An overload relay's case is open at the front, and this part closes it; 200,000 a year. Measure from the centre plane, the mount's back (height 0) and the case's seam, forward positive. The case walls run from 20.6 to 22.3 mm either side, heights 14.5 to 96.3, with partitions at ±7; above 88 another housing closes the front. From 61.3 to 80.4 the right wall stands 1.6 mm forward of the seam, and above 66.4 the left one starts 2.4 mm behind it. Three 2 mm live pins rise leaning forward, 30 degrees from upright, then run straight out at -10.9, 3.1 and 17.1, height 65, through mount windows 5 mm wide, heights 57.1 to 67.5, from 10.6 to 16.2 mm forward. The mount's cheeks reach back to 6.2 mm forward at heights 44 to 49. Two slides at heights 52.5 and 57.5 have front faces 2.4 mm behind the seam; a differential lever hung on both, its front 0.2 mm behind the seam, must be kept on. The pins' three supports end 4.7 mm forward, at -13.65, 0.35 and 14.35, heights 24.5 to 30.5, and must be kept in their sockets. A release lever, 1.5 to 4.4 mm forward, needs a stop at -8.5, height 86. Leave the corner left of -13.5 and above 68 clear for a button, to 0.8 mm behind the seam. A calibrating screwdriver enters at (7.3, 86.3). Poles carry 690 V.

The cover has to insulate as well as close. It is a moulded PA6-GF30 V0 shell with a 1.5 mm front wall and ribs that continue the case's partitions to the front. Round each pin stands a nose 4.6 mm wide, which fits the mount's 5 mm window and ends in a 2.25 mm hole. Its inner channel slopes at the pin's 30 degrees, so the cover slides straight on over all three.

Small ribs hold the slides in their guides, a recess takes the mount's cheeks, and the upper left corner steps back for the button. A slot 3.4 x 1.8 mm admits the screwdriver.

Three tabs about 0.85 mm thick, with 0.5 mm barbs, replace screws; small mould slides free them. The floor tab has 6.8 mm to its barb and bends at about 1.2% strain. The left-hand tab has 4.8 mm and would reach about 2.5% on its own, over the 2% or so that suits this plastic in a snap, so it counts on its wall to give a little and needs a trial too. The right-hand tab has only 1.8 mm, so the side wall must bend with it. That snap needs testing first.

CAD program (CadQuery, mm):

```python
"""Closing cover.

x runs from the centre plane and z up from the mount's back.
y runs backward from the cover's front face, so the case's seam lies at y = 9.2.
"""

from math import cos, radians, sin, tan
import cadquery as cq

DRAFT, WALL, PLAY, BARB = 0.5, 1.5, 0.1, 0.5
POLES, SIDES = (1, 0, -1), (1, -1)
PITCH = 14
HALF = 22.3
INNER = 20.6
SEAM = 9.2
HOUSING_Z = 88
NOTCH_X, NOTCH_Y, NOTCH_Z = -13.5, 10, 68
SIDE_TABS = ((1, 80.5, 88, 12.5), (-1, 46.5, 52.5, 15.5))  # side, bottom, top, tip
TAB_X, FLOOR_TAB = 21.45, (-4, 4, 17.5)
PIN_D = 2
PIN_X = 3.1
PIN_Z = 65
STRIP_T = 1
STRIP_X = -0.9
STRIP_Y = 17.5
ROOT_Z = 22.5
DRIVER_Z = 57.5
FOLLOWER_Z = 52.5
SLIDE_Y = (11.6, 14.2)
LEVER_Y = (4.5, 7.7)
LEVER_STOP_X = -8.5
DIAL_X = 12.5
AMPS = (2.5, 4)
SETTING = 3.5
DEG_PER_AMP = 136
CAM_BASE = 2.3
CAM_LIFT = 4.3
FOLLOWER_D = 2.2
ADJUSTER_Z = 87.1
ECCENTRIC = 0.8


def block(x0, x1, z0, z1, start, end, taper=0):
    """A block from y = start to y = end; taper narrows it toward its end."""
    way = 1 if end > start else -1
    plane = cq.Plane(origin=((x0 + x1) / 2, start, (z0 + z1) / 2), xDir=(1, 0, 0), normal=(0, way, 0))
    return cq.Workplane(plane).rect(abs(x1 - x0), abs(z1 - z0)).extrude(abs(end - start), taper=taper)


def side_view(*corners):
    """The room inside a (y, z) profile, to trim features with; a third number is that corner's radius."""
    room = cq.Workplane("YZ", origin=(-30, 0, 0)).polyline([c[:2] for c in corners]).close().extrude(60)
    for y, z, radius in (c for c in corners if len(c) == 3):
        room = room.edges(cq.selectors.NearestToPointSelector((0, y, z))).fillet(radius)
    return room


def polar(radius, angle):
    return radius * cos(radians(angle)), radius * sin(radians(angle))


def cam_curve():
    """Edge of the cam under the relay's current dial. The eccentric that the screwdriver turns rides on it, so it places the slot."""
    currents = [AMPS[0] + step / 8 for step in range(-1, 14)]
    return [polar(CAM_BASE + CAM_LIFT * (AMPS[1] ** 2 - i ** 2) / (AMPS[1] ** 2 - AMPS[0] ** 2), 180 + DEG_PER_AMP * (i - SETTING))
            for i in currents]


cam = cq.Workplane("XY").spline(cam_curve()).val()
ADJUSTER_AT = (DIAL_X + cam.BoundingBox().xmin - FOLLOWER_D / 2, ADJUSTER_Z)
SUPPORT_FRONT = -13

rim = SEAM - PLAY
outside = side_view((12, 14.45), (8, 14.5, 1.5), (0, 24, 3), (0, 42), (3.2, 44), (3.2, 50), (0, 56), (0, 90), (12, 90))
inside = side_view((12, 15.95), (8.7, 16), (WALL, 24.6), (WALL, 41.2), (4.7, 43.2), (4.7, 50.4), (WALL, 56.4), (WALL, 95), (12, 95))
nose = side_view((1, 54.2), (-4, 63), (-6.8, 63), (-6.8, 70), (1, 70))
channel = side_view((5, 50), (-3.3, 64.4), (-3.3, 70), (5, 70))

cover = block(-HALF, HALF, 10, HOUSING_Z, rim, 0, DRAFT).intersect(outside)
cover = cover.cut(block(-INNER, INNER, 10, 92, rim, WALL, DRAFT).intersect(inside))

# stepped corner beside the reset button
cover = (
    cover.union(block(-HALF + PLAY, NOTCH_X + WALL, NOTCH_Z - WALL, HOUSING_Z - PLAY, NOTCH_Y + WALL, 1))
    .cut(block(-INNER + 0.05, 0, 60, NOTCH_Z - 1.4, NOTCH_Y + WALL, WALL, DRAFT))
    .cut(block(NOTCH_X + 1.4, 0, 60, 92, NOTCH_Y + WALL, WALL, DRAFT))
    .cut(block(-30, NOTCH_X, NOTCH_Z, 92, 0, NOTCH_Y, DRAFT))
)
cover = cover.union(block(NOTCH_X + 1, LEVER_STOP_X, 85.5, 86.8, WALL, LEVER_Y[1], DRAFT))  # the release lever's stop

# partitions with guides for the slides, and ribs that keep the differential lever on
for s in SIDES:
    cover = cover.union(block(s * 6.3, s * 7.7, 10, 58.2, 0, rim, DRAFT).intersect(outside))
    for z in (DRIVER_Z, FOLLOWER_Z):
        cover = cover.union(block(s * 6.45, s * 7.55, z - 0.6, z + 0.6, rim, SLIDE_Y[0] - 0.25))
for x0, x1 in ((-3, 1.7), (4.5, 6.5)):
    cover = cover.union(block(x0, x1, 54.3, 55.7, 0, rim, DRAFT).intersect(outside))
for k in POLES:  # ribs keep the supports in their sockets
    x = k * PITCH + STRIP_X + STRIP_T / 2
    cover = cover.union(block(x, x + 1.2, ROOT_Z + 3, ROOT_Z + 7.5, WALL, STRIP_Y + SUPPORT_FRONT - PLAY))
x, z = ADJUSTER_AT[0], ADJUSTER_Z - ECCENTRIC
# the shut relay is calibrated through this slot
cover = cover.cut(cq.Workplane("XZ").center(x, z).slot2D(2 * ECCENTRIC + 1.8, 1.8).extrude(-WALL))

# noses round the input pins
pin_r = (PIN_D + 0.25) / 2
for k in POLES:
    x = k * PITCH + PIN_X
    pin_hole = cq.Solid.makeCone(pin_r, pin_r - 4.8 * tan(radians(DRAFT)), 4.8, cq.Vector(x, -2, PIN_Z), cq.Vector(0, -1, 0))
    cover = (
        cover.union(block(x - 2.3, x + 2.3, 50, PIN_Z + 2.3, 1, -6.8, DRAFT).intersect(nose))
        .cut(block(x - 1.3, x + 1.3, 45, PIN_Z + 1.3, 5, -3.3, DRAFT).intersect(channel))
        .cut(cq.Workplane(obj=pin_hole))
    )

# room for the raised part of the case's right wall, then the snap tabs
cover = cover.cut(block(20, 23, 61.2, 80.5, SEAM, 7.5))
for s, z0, z1, tip in SIDE_TABS:
    tab = block(s * TAB_X, s * (HALF - 0.02), z0, z1 - PLAY, rim - 1, tip).edges("|X and >Y").fillet(0.5)
    barb = (
        cq.Workplane("XY", origin=(0, 0, z0 + 1.2))
        .polyline([(s * (TAB_X + 0.3), tip - 1.6), (s * (TAB_X - BARB), tip - 1.6), (s * (TAB_X - BARB), tip - 1.3),
                   (s * TAB_X, tip), (s * (TAB_X + 0.3), tip)])
        .close()
        .extrude(z1 - z0 - 2.4)
    )
    cover = cover.union(tab).union(barb)
x0, x1, tip = FLOOR_TAB
floor_barb = (
    cq.Workplane("YZ", origin=(x0 + 1.2, 0, 0))
    .polyline([(tip - 1.6, 15), (tip - 1.6, 15.45 + BARB), (tip - 1.3, 15.45 + BARB), (tip, 15.45), (tip, 15)])
    .close()
    .extrude(x1 - x0 - 2.4)
)
cover = cover.union(block(x0, x1, 14.6, 15.45, rim - 0.5, tip)).union(floor_barb)

result = cover
```
